- Job: a rest in the front wall of a hand-cranked toy box. It stops the crank from sagging when someone leans on the handle.
- Datum: the axis of a level 4.7 mm pin that carries the part between two wall panels, whose faces are 8.2 mm apart.
- The pin has a collar, 5.7 mm across, that stands 0.7 mm into this part at one end. The builder may fit the part either way round.
- The crank's sleeve, 7.4 mm in diameter, crosses above at right angles, with its axis 8 mm over the datum.
- In normal use the sleeve must turn without touching. It should land on the part before it has dropped 1 mm.
- Load: 37.5 N downward from the sleeve. Indoors, dry.
- 20,000 a year.

The crank may sag a little but not far, so the gap to its sleeve sets the size. A round hub of 7.4 mm leaves 8 - 3.7 - 3.7 = 0.6 mm. At 8.6 mm it would touch all the time. Being round, it needs no setting: any side can face up.

It is 7.8 mm long, which leaves 0.2 mm at each panel. The 4.9 mm hole takes the pin, and a recess 6 mm wide and 0.8 mm deep at both ends takes the collar whichever way it goes on. The wall round the hole is 1.25 mm. Between the recesses 6.2 mm of the hole bears on the pin, so the load presses there with 37.5 / (4.7 x 6.2), about 1.3 MPa, which is little for ABS. The sleeve presses harder, since two crossed rounds meet at a point: by Hertz's formula, with both in ABS, about 65 MPa on a spot 0.9 mm across. ABS yields at some 40 MPa, so a heavy hand leaves a dent there, less than 0.1 mm deep. The part still holds the crank up.

It is injection moulded with the hole along the opening direction. Hole and outside are drafted from the middle, so a two-plate mould does it without slides.

The model, in OpenSCAD:

```openscad
// Beam 1. Lies under the crank in the front wall, and takes a heavy hand off the crank axle.

$fn = 96;

PITCH = 8;
GAP = 0.1;                    // the part stops so far short of half a pitch at each end
THICK = PITCH - 2 * GAP;      // along a hole
WIDE = 7.4;                   // across a beam or hub
DRAFT = 0.6;
HOLE = 4.9;
CBORE = 6;                    // takes the pin's collar
CBORE_DEEP = 0.8;
SLOPE = tan(DRAFT);

// A round hole along z, drafted from its middle and counterbored at both ends.
module pin_hole(long = THICK, bore = HOLE) {
    floor_z = long / 2 - CBORE_DEEP;
    mouth = long / 2 + GAP;
    top = [
        [bore / 2 + floor_z * SLOPE, floor_z],
        [CBORE / 2 - CBORE_DEEP * 2 * SLOPE, floor_z],
        [CBORE / 2, mouth],
        [0, mouth]
    ];
    bottom = [for (i = [len(top) - 1 : -1 : 0]) [top[i][0], -top[i][1]]];
    rotate_extrude()
        polygon(concat([[bore / 2, 0]], top, bottom));
}

module hub(across = WIDE, long = THICK) {
    end_r = across / 2 - long / 2 * SLOPE;
    rotate_extrude()
        polygon([
            [0, -long / 2],
            [end_r, -long / 2],
            [across / 2, 0],
            [end_r, long / 2],
            [0, long / 2]
        ]);
}

module beam() {
    difference() {
        hub();
        pin_hole();
    }
}

beam();
```
